This plate closes the underside of a tall 240 kg indoor robot and carries two 12.5 kg batteries that slide across its top face, 60 mm above the floor; weight here helps stability. From its centre (x across, y along), wheels 140 × 50 mm steer 135° each way at x ±205, y ±264, with axles 70 mm above the floor. Two upright steel webs, 8 mm thick at y ±160, enter from above with 30 mm tabs at x ±232, 8 mm deep. Screws come from above: M6 at (±70, ±139), (±230, ±139) and (0, ±50); M5 at (±272, ±174) and (±70, ±347); M4 at (±38, 345), (0, 69) and (0, 143). A bumper surrounds the edge, its inside 596 × 746 mm with 128 mm corner radii. Keep 40 mm clear above the floor. We need 100 a year.

Weight is welcome and the webs are steel, so I choose S235, cut by laser in one piece and powder-coated with the welded frame. At 12 mm thick it weighs about 33 kg, all of it within 60 mm of the floor, and leaves 48 mm clear beneath it.

A turning wheel sweeps a radius of at most 74 mm at this height. The wells are 156 mm across, which leaves at least 4 mm all round and still keeps 10 mm of steel between each well and the rounded corner.

The web slots are 30.3 × 8.5 mm, so the tabs locate the webs before welding. The tabs stop 4 mm short of the lower face. All screws go into threads tapped straight through the plate: 12 mm is ample for M6 and saves loose nuts under the robot. The outline follows the bumper's inside, which gives the rubber an edge to be glued to.

The part in FreeCAD (millimetres):

```python
"""Floor plate."""

import FreeCAD as App
import Part
from FreeCAD import Vector

BASE_L = 770
BASE_W = 620
BASE_R = 140
Z = Vector(0, 0, 1)


def holes(d, depth, places):
    return [Part.makeCylinder(d / 2, depth, p - Z * depth) for p in places]


def block(x, y, z):
    return Part.makeBox(x[1] - x[0], y[1] - y[0], z[1] - z[0], Vector(x[0], y[0], z[0]))


FRAME_TOP = 274
UNIT_FOOT = 2


def unit_screws(size):
    return [Vector(side * (size[0] / 2 + 7), 0, UNIT_FOOT) for side in (1, -1)]


FLOOR_Z = (48, 60)
FLOOR_INSET = 12
BASE_WEB_Y = 160
BASE_WEB_T = 8
TAB_HALF = 15
TAB_X = 232
WHEEL_X = 205
WHEEL_Y = 264
WHEEL_WELL = 156
WHEELS = {"front right": (-WHEEL_X, -WHEEL_Y), "front left": (WHEEL_X, -WHEEL_Y), "rear right": (-WHEEL_X, WHEEL_Y), "rear left": (WHEEL_X, WHEEL_Y)}
BATTERY_HALF = 128
GUIDE_W = 20
SKIRT_POSTS = ((272, 174), (70, 347))
REAR_SCANNER = Vector(0, 345, FLOOR_Z[1] - FRAME_TOP)
PACK_SWITCH_SIZE = (60, 48, 90)
PACK_SWITCH_PLACE = App.Placement(Vector(0, 106, FLOOR_Z[1]), App.Rotation(Z, 90))


def footprint(inset, z):
    plate = block((-BASE_W / 2 + inset, BASE_W / 2 - inset), (-BASE_L / 2 + inset, BASE_L / 2 - inset), z)
    corners = [e for e in plate.Edges if e.BoundBox.ZLength > 1]
    return plate.makeFillet(BASE_R - inset, corners)


def web_slots(z):
    return [
        block((x - TAB_HALF - 0.15, x + TAB_HALF + 0.15), (y - BASE_WEB_T / 2 - 0.25, y + BASE_WEB_T / 2 + 0.25), z)
        for x in (-TAB_X, TAB_X)
        for y in (-BASE_WEB_Y, BASE_WEB_Y)
    ]


def skirt_posts(way):
    """Where the front (-1) or rear (1) skirt stands: x and y."""
    return [(side * x, way * y) for x, y in SKIRT_POSTS for side in (1, -1)]


def guide_places():
    return [
        App.Placement(Vector(0, 0, 0), App.Rotation(Z, turn))
        * App.Placement(Vector(0, side * (BATTERY_HALF + 1 + GUIDE_W / 2), FLOOR_Z[1]), App.Rotation())
        for turn in (0, 180)
        for side in (1, -1)
    ]


def guide_screws():
    return [Vector(x, 0, 10) for x in (70, 230)]


def socket_screws():
    return [Vector(0, y, FLOOR_Z[1] + 5) for y in (-50, 50)]


def lidar_screws():
    return [Vector(x, 0, FRAME_TOP + 4) for x in (-38, 38)]


top = FLOOR_Z[1]
part = footprint(FLOOR_INSET, FLOOR_Z)
cuts = holes(WHEEL_WELL, 20, [Vector(x, y, top) for x, y in WHEELS.values()])
cuts += web_slots(FLOOR_Z)
cuts += holes(5, 20, [Vector(x, y, top) for way in (1, -1) for x, y in skirt_posts(way)])
cuts += holes(6, 25, [guide.multVec(place) for guide in guide_places() for place in guide_screws()] + socket_screws())
cuts += holes(4, 20, [REAR_SCANNER + place for place in lidar_screws()] + [PACK_SWITCH_PLACE.multVec(place) for place in unit_screws(PACK_SWITCH_SIZE)])

result = part.cut(cuts)
Part.show(result)
```
